Cameras up to 2.72 kg are screwed to this part, which bridges the two tilting arms of a rental pan-tilt head. Datum: centre of the camera face; x runs from arm to arm, depth is measured downward.

- Arms: 9.5 mm thick and 25.4 mm wide, centred at x = ±27.25. Each end face has two M3 threads 16 mm apart, 8 mm deep.
- Camera bolt: 1/4-20, entered from below, 11.1 mm long under its head. It should reach 4 to 5 mm into the camera.
- The bolt must stay in place without a camera. It has a groove 0.75 mm wide for an E-clip, 9 mm across and 0.7 mm thick, whose lower side sits 5.05 mm above the bolt's head.
- The camera's foot is flat, so nothing may stand above the face.
- A 100 N push may act across the face.

Quantity: 400 a year.

The camera bolt settles the thickness. At 6.35 mm, an 11.1 mm bolt stands 4.75 mm into the camera. Strength is no issue: 27 N in the middle of a 54.5 mm span gives about 3.3 MPa across the bolt's hole. The 100 N push, taken across the plate's width, adds about 2 MPa, and 6061-T6 yields at about 240 MPa.

The clip needs room below the face and a way onto the bolt. A slot 25 x 10 mm and 1.5 mm deep gives both: the clip drops in beside the bolt and slides 7.5 mm sideways into the groove. It then lies 0.6 mm under the face, and the bolt can drop only 0.25 mm. The bolt's hole is 6.7 mm.

Four M3 screws hold the plate to the arms. Their counterbores are 3.2 mm deep for 3 mm heads, so the foot sits flat. The plate is 64 mm long, flush with the arms' outer faces.

It is milled from 6061-T6 flat bar in two set-ups and anodised against wear from camera feet.

CAD program (CadQuery, mm):

```python
"""Payload plate."""

import cadquery as cq

GAP = 1  # between faces that turn on each other
M2, M2_5, M3, M4, M12 = (2, 0.4, 1.6), (2.5, 0.45, 2.05), (3, 0.5, 2.5), (4, 0.7, 3.3), (12, 1.5, 10.5)
UNC_4_40, UNC_1_4 = (2.845, 0.635, 2.25), (6.35, 1.27, 5.1)
CLEAR = {M2: 2.4, M2_5: 2.9, M3: 3.4, M4: 4.2, UNC_4_40: 3.1, UNC_1_4: 6.7, M12: 12.3}
TILT_WIDE = 43
ARM_WIDE = 25.4
ARM_THICK = 9.5
PLATE_THICK = 6.35
ARM_X = TILT_WIDE / 2 + GAP
PLATE_LONG = 2 * (ARM_X + ARM_THICK)
CLIP_ROOM = (25, 10)
CLIP_ROOM_DEEP = 1.5
PLATE_SCREW_PITCH = 16
HEAD_SEAT_D = 6
HEAD_SEAT_DEEP = 3.2
PLATE_SCREWS = [(i * (ARM_X + ARM_THICK / 2), j * PLATE_SCREW_PITCH / 2) for i in (-1, 1) for j in (-1, 1)]

plate = (
    cq.Workplane("XY")
    .rect(PLATE_LONG, ARM_WIDE)
    .extrude(-PLATE_THICK)
    .faces(">Z")
    .workplane()
    .hole(CLEAR[UNC_1_4])  # 1/4-20 UNC camera bolt
    .faces(">Z")
    .workplane()
    .slot2D(*CLIP_ROOM)
    .cutBlind(-CLIP_ROOM_DEEP)
    .faces(">Z")
    .workplane()
    .pushPoints(PLATE_SCREWS)
    .cboreHole(CLEAR[M3], HEAD_SEAT_D, HEAD_SEAT_DEEP)
)

result = plate
```
